Four D cells keep a robot's position counts while its power is off. They sit in a cast box on the turret, in a damp hall at 0 to 45 °C, and the box must stay dry under its lid.

Seal the joint between rim and lid. From the middle of the rim: outside 290 × 108 mm with 10 mm corner radius, wall 6 mm. Bosses of 15 mm diameter at their foot, and 12.9 mm at the rim because of their draft, carry M4 threads at x = ±46 and ±137 mm, y = ±46 mm. The lid is flat 3 mm steel with the same outline and holes. A battery holder of 144 × 74 mm has to pass through when it is serviced. Quantity: 400 a year.

What matters is even pressure all round from only eight small screws and a thin lid. A soft flat gasket does that without a groove in the casting. EPDM of 40 Shore A stands damp and age, and yields before the 3 mm lid bows much between screws 92 mm apart.

It is 2 mm thick; squeezed by 0.4 mm, a fifth, it takes up the small unevenness of a milled rim. Nothing stops the screws at that squeeze, and pulled tight they would crush the rubber and bow the lid. So each gets thread locker and is turned, crosswise and in small steps, just over half a turn past first touch (0.4 mm at 0.7 mm pitch). The frame is 14 mm wide, more than the 6 mm wall, so that it also runs round the screws. Each 4.5 mm hole keeps at least 3.75 mm of rubber towards the inside and 5.75 mm towards the outside, or 4.9 mm at the four rounded corners. The opening of 262 × 80 mm lets the battery holder through.

It is laser-cut from sheet. At 400 a year that saves a mould or a punching die.

CAD program (CadQuery, mm):

```python
"""Battery gasket."""

import cadquery as cq

CLEARANCE = {3: 3.4, 4: 4.5, 5: 5.5, 6: 6.6, 8: 9, 10: 11, 12: 13.5, 16: 17.5, 20: 22}  # ISO 273
BATTERY_BOX = (290, 108, 56)
LID_SCREWS = [(x, y) for x in (-137, -46, 46, 137) for y in (-46, 46)]
GASKET_T = 2
GASKET_W = 14


def oblong(length, width, radius):
    return (
        cq.Workplane("XY")
        .box(length, width, GASKET_T, centered=(True, True, False))
        .edges("|Z")
        .fillet(radius)
    )


result = (
    oblong(BATTERY_BOX[0], BATTERY_BOX[1], 10)
    .cut(oblong(BATTERY_BOX[0] - 2 * GASKET_W, BATTERY_BOX[1] - 2 * GASKET_W, 4))
    .faces(">Z")
    .workplane(origin=(0, 0, 0))
    .pushPoints(LID_SCREWS)
    .hole(CLEARANCE[4])
)
```
